A linear module on a bench stage needs its open ends closed. One design serves three ends, so 600 are needed a year. Heights are from the module's back, widths from its centreline.

- The body's end is 85 mm wide and 43 mm high at the sides. It has M4 threads, 10 mm deep, at ±38.5 mm, 6.5 and 37.5 mm high.
- Above it is a cover, 60 mm wide, with its top at 71 mm.
- The module's back rests on a base plate, which only the body may touch.
- At two of the three ends a bearing seat, 68 mm wide, is flush with the body. In an overrun it leans on this part: an estimated 190 N m, shared with the seat's own two screws.
- Free room beyond the body's end, screw heads included: 10 mm.
- Dry indoor air, light dust.

A flat plate closes the end and backs the bearing seat. At 600 a year it is laser cut from 4 mm 6061-T6 sheet and then anodised.

With 4 mm screw heads standing on it, it takes 8 of the 10 mm available, so it needs no counterbores. An M4 x 12 screw still enters the body by 8 mm.

The outline follows the body up to 43 mm, then steps in to the cover's 60 mm and ends at the cover's top. Its lower edge is 0.5 mm above the module's back, so the body alone rests on the base.

The four 4.5 mm holes leave only 1.75 mm of metal at the side edges. They are drilled in a jig after cutting, because our laser doesn't hold a clean hole that near an edge. How much of an overrun the plate takes is to be tested.

The part in CadQuery (millimetres):

```python
"""X end plate."""

import cadquery as cq

SIDES = (-1, 1)
CLEARANCE = {2: 2.4, 4: 4.5, 5: 5.5, 6: 6.6, 8: 9}
CORNER_R = 4.5
X_W = 85
X_LIP = 43
X_H = 71
X_END_T = 4
X_COVER_W = 60
X_PORTS = ((38.5, 6.5), (38.5, 37.5))
PLATE_LIFT = 0.5


def whole(half):
    """An outline from its right half; symmetric."""
    return [*half, *[(-x, y) for x, y in reversed(half)]]


X_ROOF = [(X_COVER_W / 2, X_H - 1.5), (X_COVER_W / 2 - 3, X_H)]
X_END_PLATE = whole([(X_W / 2, PLATE_LIFT), (X_W / 2, X_LIP), (X_COVER_W / 2, X_LIP), *X_ROOF])
X_END_PLATE_HOLES = [(side * x, y) for x, y in X_PORTS for side in SIDES]

outline = X_END_PLATE
thickness = X_END_T
holes = X_END_PLATE_HOLES

inner_corners = cq.selectors.BoxSelector(
    (-X_COVER_W / 2 - 1, X_LIP - 1, 0),
    (X_COVER_W / 2 + 1, X_LIP + 1, thickness),
)

result = (
    cq.Workplane("XY")
    .polyline(outline)
    .close()
    .extrude(thickness)
    .edges("|Z")
    .edges(inner_corners)
    .fillet(CORNER_R)
    .edges("|Z")
    .edges("<X or >X")
    .fillet(1)
    .faces(">Z")
    .workplane(origin=(0, 0, 0))
    .pushPoints(holes)
    .hole(CLEARANCE[4])
)
```
